Water for a robot's mop cloth runs in a groove in the underside of its polycarbonate tank. This part closes the groove and lets the water out. Datum: the robot's centre, x left, y rearward, in mm.
- The groove is 2.2 wide and goes 1.2 deeper than its bed. It runs along y 92.7 from x −69 to 69, from its middle back to y 104.7, then along that line to x 70 and on to the inlet at (77, 98).
- Around it lies a bed 6.6 wide and 1.2 deep, with round ends.
- Water must leave at x −65, 0 and 65 on y 92.7.
- A mop plate lies flat against the underside, so nothing may stand proud.
- The pump gives 0.1 bar. No leak is allowed along the groove, and the joint is never opened.
- 100,000 a year.

The joint must hold water for life beside a groove only 2.2 mm wide, where glue could run in and block it. I therefore weld, and mould the cover in the tank's own polycarbonate.

It is a strip 6.2 mm wide and 1.2 mm thick that fills the bed flush, with 0.2 mm of room on each side. On its inner face one closed ridge, 0.75 mm wide and 0.35 mm high, runs 2 mm from the groove's centre line. That is about midway between the groove and the bed's edge, and a shallow trap at its foot takes the melt before it reaches the water.

Three holes of 1.1 mm let the water out, each in a recess 3 mm across and 0.25 mm deep. Whether they share the flow evenly has to be tested. A half ring is marked behind the middle one. The sprue is on the inner face, on the groove's centre line, where the channel doubles back. It narrows to 1.5 mm at the part, so that its stub enters the 2.2 mm groove even with the cover 0.2 mm off centre. The stub, trimmed to 0.5 mm or less, stands in the groove's 1.2 mm of depth; on the outside it would stand proud against the mop plate.

The model, in FreeCAD:

```python
"""Channel cover."""

from math import radians, tan

import FreeCAD as App
import Part
from FreeCAD import Vector

RIDGE_W, RIDGE_H, RIDGE_FLANK, TRAP_W, TRAP_DEPTH = 0.75, 0.35, 30, 1.2, 0.2  # energy director of an ultrasonic weld, and its flash trap
BELLY = 10
CHANNEL_W = 6.2
CHANNEL_Y = (92.7, 104.7)
CHANNEL_X = 69
OUTLETS = (-65, 0, 65)
FEED = (77, 98)
FLOOR_COVER_T = 1.2


def channel(width, z):
    """The outline of the channel at height z, anticlockwise."""
    r = width / 2
    low, high = CHANNEL_Y
    bend, feed = Vector(CHANNEL_X + 1, high, z), Vector(*FEED, z)
    up = Vector(0, 1, 0)
    along = (feed - bend).normalize()
    out = Vector(-along.y, along.x, 0)
    middle = up + out
    inner_bend = bend - middle * (r / (1 + out.y))
    diagonal = r * 0.5 ** 0.5

    # each corner, and the point that an arc to the next corner passes through
    corners = [
        (Vector(-CHANNEL_X, low - r, z), None),
        (Vector(CHANNEL_X, low - r, z), Vector(CHANNEL_X + r, low, z)),
        (Vector(CHANNEL_X, low + r, z), None),
        (Vector(r, low + r, z), None),
        (Vector(r, high - r, z), None),
        (inner_bend, None),
        (feed - out * r, feed + along * r),
        (feed + out * r, None),
        (bend + out * r, bend + middle * (r / middle.Length)),
        (bend + up * r, None),
        (Vector(0, high + r, z), Vector(-diagonal, high + diagonal, z)),
        (Vector(-r, high, z), None),
        (Vector(-r, low + r, z), None),
        (Vector(-CHANNEL_X, low + r, z), Vector(-CHANNEL_X - r, low, z)),
    ]
    edges = []
    for (start, via), (end, _) in zip(corners, corners[1:] + corners[:1]):
        curve = Part.Arc(start, via, end) if via else Part.LineSegment(start, end)
        edges.append(curve.toShape())
    return Part.Wire(edges)


def prism(width, z0, z1):
    return Part.Face(channel(width, z0)).extrude(Vector(0, 0, z1 - z0))


def tapered(width0, width1, z0, z1):
    return Part.makeLoft([channel(width0, z0), channel(width1, z1)], True, True)


def energy_director(body, width, z):
    """The ridge by which a piece is welded on, upward. It is drawn as moulded, into its mate, and melts into the trap that it stands in."""
    floor, top = z - TRAP_DEPTH, z + RIDGE_H
    trap = prism(width + TRAP_W, floor, z).cut(prism(width - TRAP_W, floor, z))
    narrowing = 2 * (top - floor) * tan(radians(RIDGE_FLANK))
    outer = tapered(width + RIDGE_W, width + RIDGE_W - narrowing, floor, top)
    inner = tapered(width - RIDGE_W, width - RIDGE_W + narrowing, floor, top)
    return body.cut(trap).fuse(outer.cut(inner))


cover = prism(CHANNEL_W, BELLY, BELLY + FLOOR_COVER_T)
for x in OUTLETS:
    base = Vector(x, CHANNEL_Y[0], BELLY - 1)
    cover = cover.cut(Part.makeCylinder(1.1 / 2, 3, base))
    cover = cover.cut(Part.makeCylinder(3 / 2, 1.25, base))

# half ring behind the middle outlet
base = Vector(OUTLETS[1], CHANNEL_Y[0], BELLY - 1)
half_ring = Part.makeCylinder(4.8 / 2, 1.2, base, Vector(0, 0, 1), 180)
half_ring = half_ring.cut(Part.makeCylinder(3.8 / 2, 1.2, base))
cover = cover.cut(half_ring)

cover = energy_director(cover, 4, BELLY + FLOOR_COVER_T)

result = cover.removeSplitter()
Part.show(result)
```
